- Visible upper skin of a robotic mower, fixed on the outer shell. It hides the moulding holes in the shell's top.
- Datum: ground under the rear axle's middle; y rearward, z up.
- Shell top, on which it lies: z 160 at y −372, 191 at −270, 204 at −150, 203 at 0, 198 at 100.
- Screw seats in the shell, at the foot of wells 9 wide, with 3.9 holes open from below: (±25, −335, z 167), (±45, −280, 183), (±106, −90, 200), (±92, 40, 196).
- A raised collar round the controls, up to 83 either side, from y −254 to 120. Its top: z 205 at y −240, 215 at −160, 219 at −40, 216 at 70, 212 at 120. The cover may lie over its outer edge without touching; the mouth inside it, up to 70 either side from y −243 to 62, must stay open.
- The wheel fenders outside it must stay clear: y −106 to 35, up to z 226. Their inner sides lean outward: at y 0 from 112 either side at z 198 to 132 at z 225, at y −60 from 118 at z 184 to 139 at z 217. The cover may lie over their inner edge without touching.
- The shell's nose has a notch for the charging port, its edge 51 either side at z 128 and 57 at z 148. The cover closes it above the port, whose top is at z 127.
- Nothing above z 260.
- Years of sun, rain, hedges and hosing; it is the face the customer sees.
- 20,000 a year.

No screw should show on this part, so eight bosses reach down from its underside into the shell's seats and take thread-forming screws from below. The longest stand under the rear fins, about 30 mm deep. The two at y −335 reach z 183.5 at their rear edge, 0.6 mm into the sloping skin. If they ended at z 182, they would stop up to 0.9 mm short of it there, and leave a slit that the mould cannot form.

White ASA holds its colour in the sun and needs no paint. It is injection moulded with a 2.8 mm wall.

In plan the cover is a U, open at the rear, round the controls. Its inner edge laps over the collar's top, by about 10 mm at the sides and a little more at the front corners. The middle is crowned, and a raised band on each side falls away to the shell, so a thin skin gets its stiffness from its shape. The bands rise into two fins, with their ridges at about 233 mm, well under the limit. At the nose the top rolls over into an apron.

The lower edge follows the shell with a 0.3 mm seam, and the same gap is kept to collar and fenders. Only the apron hangs lower, into the notch, 1 mm from the notch's edge and 1 mm above the charging port.

CAD program (CadQuery, mm):

```python
"""Top cover."""

import math
import cadquery as cq


def tan(degrees):
    return math.tan(math.radians(degrees))


def polar(r, degrees, x=0, y=0):
    return x + r * math.cos(math.radians(degrees)), y + r * math.sin(math.radians(degrees))


def both(half):
    """A whole outline from its +x half, which runs from front to rear."""
    return [*half, *((-p[0], *p[1:]) for p in half[::-1] if p[0])]


SIDES = (-1, 1)  # right, left
PILOT = {2.9: 2.3, 3.5: 2.8, 4.2: 3.3}  # cored holes for thread-forming screws
BOSS = {2.9: 6.0, 3.5: 7.0, 4.2: 8.5}
FOOT_Z, CAP_Z = 30, 260  # the lofts run out below and above the shell
DECK = [(-420, 139), (-372, 160), (-345, 170), (-310, 181), (-270, 191), (-230, 198), (-190, 202), (-150, 204), (-90, 205), (0, 203), (100, 198), (170, 192)]
COLLAR_TOP = [(-280, 198), (-240, 205), (-200, 211), (-160, 215), (-100, 218), (-40, 219), (20, 218), (70, 216), (120, 212), (170, 205)]
COLLAR = [(0, -254), (38, -251), (62, -238), (73, -212), (80, -160), (83, -100), (80, -40), (73, 20), (66, 70), (76, 116), (0, 120.5)]
FENDER_FOOT = [(165, -85), (167, -55), (167, -25), (167, 8), (157, 36), (118, 38), (110, 0), (112, -32), (116, -62), (141, -107)]
FENDER_CHAMFER = [(163, -84, 200), (165, -55, 212), (165, -25, 219), (165, 6, 220), (155, 33, 220), (120, 35, 206), (112, 0, 198), (114, -32, 194), (118, -61, 184), (142, -106, 187)]
FENDER_CROWN = [(157, -83, 216), (156, -55, 225), (155, -25, 229), (154, 3, 230), (146, 26, 232), (133, 24, 232), (138, 0, 233), (142, -30, 232), (146, -58, 228), (148, -98, 216)]
FENDER_TOP = [(-120, 190), (-95, 205), (-60, 218), (-25, 224), (5, 226), (30, 226), (60, 223)]
FENDER_DRAFT = 4  # the mould shuts along the fender's lower edge
NOTCH_INNER = [(0, -396, 96), (20, -395, 96), (36, -391, 97), (44, -386, 104), (51, -379, 128), (57, -373, 148), (66, -366, 178)]
NOTCH_BACK = -362
COVER_WALL, SEAM_GAP = 2.8, 0.3
COVER_ROWS = [(-410, 152, (38, 148), (46, 145.5), (53, 142)),
              (-370, 171, (46, 165), (55, 163), (61.5, 161)),
              (-330, 188, (55, 180), (66, 178), (75, 176.5)),
              (-290, 201, (63, 193), (78, 191.5), (89, 189)),
              (-250, 210, (70, 203), (92, 202), (105, 198)),
              (-210, 218, (77, 211.5), (107, 210.5), (124, 203.5)),
              (-170, 223, (84, 217), (119, 217.5), (143, 206.5)),
              (-130, 226, (88, 220.5), (126, 223.5), (152, 208)),
              (-90, 228, (89, 222), (127, 228), (148, 208.5)),
              (-50, 229, (88, 223), (121, 231.5), (130, 209)),
              (-10, 229, (85, 224), (113, 233.5), (121, 208)),
              (30, 228, (79, 224), (103, 234), (118, 206)),
              (70, 227, (71, 224), (93, 233.5), (117, 204)),
              (110, 225, (63, 223), (83, 231.5), (111, 201)),
              (150, 222, (55, 221), (73, 228), (101, 197))]
OPENING = [(0, -245), (33, -242), (53, -231), (63, -209), (70, -160), (73, -100), (71, -40), (64, 15), (58, 68), (72, 108), (86, 150), (0, 150)]
NOSE_R = 85
NOSE_Y = -395
NOSE_BLEND = 10
NOSE_BLEND_Z = 154.5
COVER_BLENDS = (3.5, 3, 2.5)  # reach of the blends at the inner crease, the ridge and the lip
COVER_INNER_BLENDS = (0, 1.5, 0)  # the same under the cover
FIN_END = [(112, 196), (102.5, 228), (99, 233)]  # (y, z) of the fins' rear face, which rolls over at the tip
COVER_BOSSES = [(s * x, y, z, reach) for s in SIDES for x, y, z, reach in ((25, -335, 167, 15), (45, -280, 183, 14), (106, -90, 200, 22), (92, 40, 196, 32))]  # x, y, foot, length
SLIDE_DRAFT = 0.55


def mitre(before, here, after):
    """Where a corner goes when both its sides move one unit to their right."""
    a, b = ((q - p).normalized().cross(cq.Vector(0, 0, 1)) for p, q in ((before, here), (here, after)))
    return (a + b) * (1 / (1 + a.dot(b)))


def lathe(profile, x=0, y=0):
    """The solid that a profile of (r, z) sweeps about an upright axis."""
    return cq.Workplane("XZ", origin=(x, y, 0)).polyline(profile).close().revolve(360, (0, 0, 0), (0, 1, 0))


def peg(d, root, tip, x, y, draft):
    """A round boss, d across at its tip."""
    return lathe([(0, tip), (d / 2, tip), (d / 2 + abs(tip - root) * tan(draft), root), (0, root)], x, y)


def pilot(size, mouth, floor, x, y):
    """The cored hole of a thread-forming screw, with its lead-in."""
    way, r = math.copysign(1, floor - mouth), PILOT[size] / 2
    return lathe([(0, mouth - way * 0.2), (r + 0.6, mouth - way * 0.2), (r, mouth + way * 0.4), (r - abs(floor - mouth) * tan(SLIDE_DRAFT), floor), (0, floor)], x, y)


def sunk(line, depth):
    """An open line of points in a plane, moved to its right."""
    p = [cq.Vector(*q) for q in line]
    p = [p[0] * 2 - p[1], *p, p[-1] * 2 - p[-2]]
    return [(b + mitre(a, b, c) * depth).toTuple()[:2] for a, b, c in zip(p, p[1:], p[2:])]


def under(line, depth=0, reach=260):
    """All that lies more than depth under a line of (y, z), right across the mower."""
    p = sunk(line, depth)
    return (
        cq.Workplane("YZ", origin=(-reach, 0, 0))
        .spline(p)
        .lineTo(p[-1][0], 0)
        .lineTo(p[0][0], 0)
        .close()
        .extrude(2 * reach)
    )


def over(line, depth=0):
    """All that lies above it."""
    y0, y1 = line[0][0] + 4, line[-1][0] - 4
    block = cq.Workplane(origin=(0, y0, 10)).box(500, y1 - y0, 290, centered=(True, False, False))
    return block.cut(under(line, depth)).val()


def inset(rings, wall):
    """Rings of points, moved inward so that the facets between them lie wall deeper."""
    moved = []
    for j, ring in enumerate(rings):
        moved.append([])
        for i, p in enumerate(ring):
            runs = [p - ring[i - 1], ring[(i + 1) % len(ring)] - p]
            rises = [p - rings[j - 1][i]] if j else []
            rises += [rings[j + 1][i] - p] if j + 1 < len(rings) else []
            normals = [run.cross(rise).normalized() for run in runs for rise in rises]
            a, b, c = (sum((n * n.dot(e) for n in normals), e * 0.03) for e in (cq.Vector(1, 0, 0), cq.Vector(0, 1, 0), cq.Vector(0, 0, 1)))
            s = sum(normals, cq.Vector()) * wall
            moved[-1].append(p - (b.cross(c) * s.x + c.cross(a) * s.y + a.cross(b) * s.z) * (1 / a.dot(b.cross(c))))
    return moved


def footing(ring, z, draft):
    """A ring carried down to the height z with draft."""
    flat = [cq.Vector(p[0], p[1], 0) for p in ring]
    return [(p + mitre(flat[k - 1], p, flat[(k + 1) % len(flat)]) * ((ring[k][2] - z) * tan(draft)) + cq.Vector(0, 0, z)).toTuple() for k, p in enumerate(flat)]


def faceted(rings, corners, wall=0, foot=FOOT_Z, cap=CAP_Z):
    """A solid of curved facets between rings of points, smooth but at the corners; both ends run straight on to a flat."""
    rings = [[cq.Vector(*p) for p in ring] for ring in rings]
    count = len(rings[0])
    spans = [[k % count for k in range(a, b + 1)] for a, b in zip(corners, [*corners[1:], corners[0] + count])]
    knots = []
    for span in spans:
        at = [0.0]
        for a, b in zip(span, span[1:]):
            at.append(at[-1] + (rings[1][a] - rings[1][b]).Length)
        knots.append(at)
    rings = inset(rings, wall) if wall else rings
    rings = [[cq.Vector(p.x, p.y, foot) for p in rings[0]], *rings, [cq.Vector(p.x, p.y, cap) for p in rings[-1]]]

    def edge(points, at):
        return cq.Edge.makeSpline(points, parameters=at) if len(points) > 2 else cq.Edge.makeLine(*points)

    wires = [cq.Wire.assembleEdges([edge([ring[k] for k in span], at) for span, at in zip(spans, knots)]) for ring in rings]
    return cq.Solid.makeLoft(wires, True)


def symmetric(halves, corners, wall=0, **ends):
    """As faceted, from the +x halves of the rings."""
    rings = [ring if len(ring) > len(halves[-1]) else both(ring) for ring in halves]
    return faceted(rings, sorted({*corners, *(len(rings[0]) - k for k in corners)}), wall, **ends)


def level(points, z):
    return [(x, y, z) for x, y, *_ in points]


def collar_form(wall=0):
    top = level(COLLAR, 222)
    return symmetric([footing(both(top), 186, 4), top], (8, 9), wall, foot=180 - wall).cut(over(COLLAR_TOP, wall))


def fender_forms(wall=0):
    foot = footing(level(FENDER_FOOT, 150), FOOT_Z + 8, FENDER_DRAFT)
    left = faceted([foot, FENDER_CHAMFER, FENDER_CROWN], (0, 3, 4, 5, 9), wall, foot=FOOT_Z - wall).cut(over(FENDER_TOP, wall))
    return [left, left.mirror("YZ")]


def cover_section(p, blends):
    """A crowned middle and straight bands through the points p, blended at the creases, ridges and lips."""
    reach = [*blends, 0, 0, *blends[::-1]]
    crown = cq.Edge.makeThreePointArc(p[-1], p[0], p[1])
    trim = blends[0] / crown.Length()
    ends = [(crown.positionAt(trim), crown.positionAt(1 - trim))]
    for k, (a, b) in enumerate(zip(p[1:], p[2:]), 1):
        way = (b - a).normalized()
        ends.append((a + way * reach[k - 1], b - way * reach[k]))
    edges = []
    for k, (start, end) in enumerate(ends):
        edges.append(cq.Edge.makeLine(start, end) if k else cq.Edge.makeThreePointArc(start, p[0], end))
        if reach[k]:
            edges.append(cq.Edge.makeBezier([end, p[k + 1], ends[(k + 1) % len(ends)][0]]))
    return cq.Wire.assembleEdges(edges)


def ahead_of_nose(wall=0):
    """All that lies before the cover's nose: its apron leans back a little and rolls over into the top, higher toward the corners."""
    sections = []
    for angle in range(-60, 61, 6):
        centre = (NOSE_R - NOSE_BLEND - 0.5, NOSE_BLEND_Z + 2.5 * (angle / 48) ** 6)
        start, middle, end = (cq.Vector(x, 0, z) for a in (1.5, 30, 58) for x, z in [polar(NOSE_BLEND - wall, a, *centre)])
        head, foot = end + cq.Vector(-30, 0, 30 * tan(32)), cq.Vector(start.x + (start.z - 100) * tan(1.5), 0, 100)
        rest = [end, head, cq.Vector(120, 0, 200), cq.Vector(120, 0, 100), foot, start]
        wire = cq.Wire.assembleEdges([cq.Edge.makeThreePointArc(start, middle, end), *(cq.Edge.makeLine(a, b) for a, b in zip(rest, rest[1:]))])
        sections.append(wire.moved(cq.Location((0, NOSE_Y + NOSE_R, 0), (0, 0, 1), angle - 90)))
    return cq.Solid.makeLoft(sections)


def cover_form(wall=0):
    """The cover's top, lofted from nose to tail, with its lip running down past the deck."""
    sections = []
    for k, (y, crown, crease, ridge, lip) in enumerate(COVER_ROWS):
        before, after = COVER_ROWS[max(k - 1, 0)], COVER_ROWS[min(k + 1, len(COVER_ROWS) - 1)]
        depth = wall * math.hypot(1, (after[1] - before[1]) / (after[0] - before[0]))
        foot = lip[0] + (lip[1] - 110) * tan(4)
        half = [(0, crown - depth), *sunk([(0, crown), crease, ridge, lip, (foot, 110)], depth)[1:-1], (foot - depth, 110 - wall)]
        sections.append(cover_section([cq.Vector(x, y, z) for x, z in both(half)], COVER_INNER_BLENDS if wall else COVER_BLENDS))
    low, knee, tip = (cq.Vector(y - wall, z - wall / 3, 0) for y, z in FIN_END)
    start, end = knee + (low - knee).normalized() * 2.5, knee + (tip - knee).normalized() * 2.5
    rest = [knee + (tip - knee) * 6, cq.Vector(200, 270, 0), cq.Vector(200, 80, 0), knee + (low - knee) * 4.4]
    behind = (
        cq.Workplane("YZ", origin=(-200, 0, 0))
        .bezier([p.toTuple()[:2] for p in (start, knee, end)])
        .polyline([p.toTuple()[:2] for p in rest], includeCurrent=True)
        .close()
        .extrude(400)
        .val()
    )
    rim = level(OPENING, 225)
    opening = symmetric([footing(both(rim), 190, -4), rim], (8, 10), -wall, foot=100)
    return cq.Solid.makeLoft(sections).cut(ahead_of_nose(wall), behind, opening)


def cover_side():
    """The side of the seam that the cover lies on."""
    apron = (
        cq.Workplane("XZ", origin=(0, NOTCH_BACK - 2, 0))
        .polyline(both([(x - 1, z) for x, _, z in NOTCH_INNER[4:]]))
        .close()
        .extrude(NOTCH_BACK - 2 + 430)
        .val()
    )
    return over(DECK, -SEAM_GAP).fuse(apron).cut(collar_form(-SEAM_GAP), *fender_forms(-SEAM_GAP))


def cover_bosses():
    room = cover_form(COVER_WALL / 2)
    return [peg(BOSS[3.5], z + reach + 1.5, z, x, y, 0.6).cut(pilot(3.5, z, z + reach - 1, x, y)).intersect(room) for x, y, z, reach in COVER_BOSSES]


cover = cq.Workplane(obj=cover_form()).cut(cover_form(COVER_WALL)).intersect(cover_side())
for boss in cover_bosses():
    cover = cover.union(boss)

result = cover
```
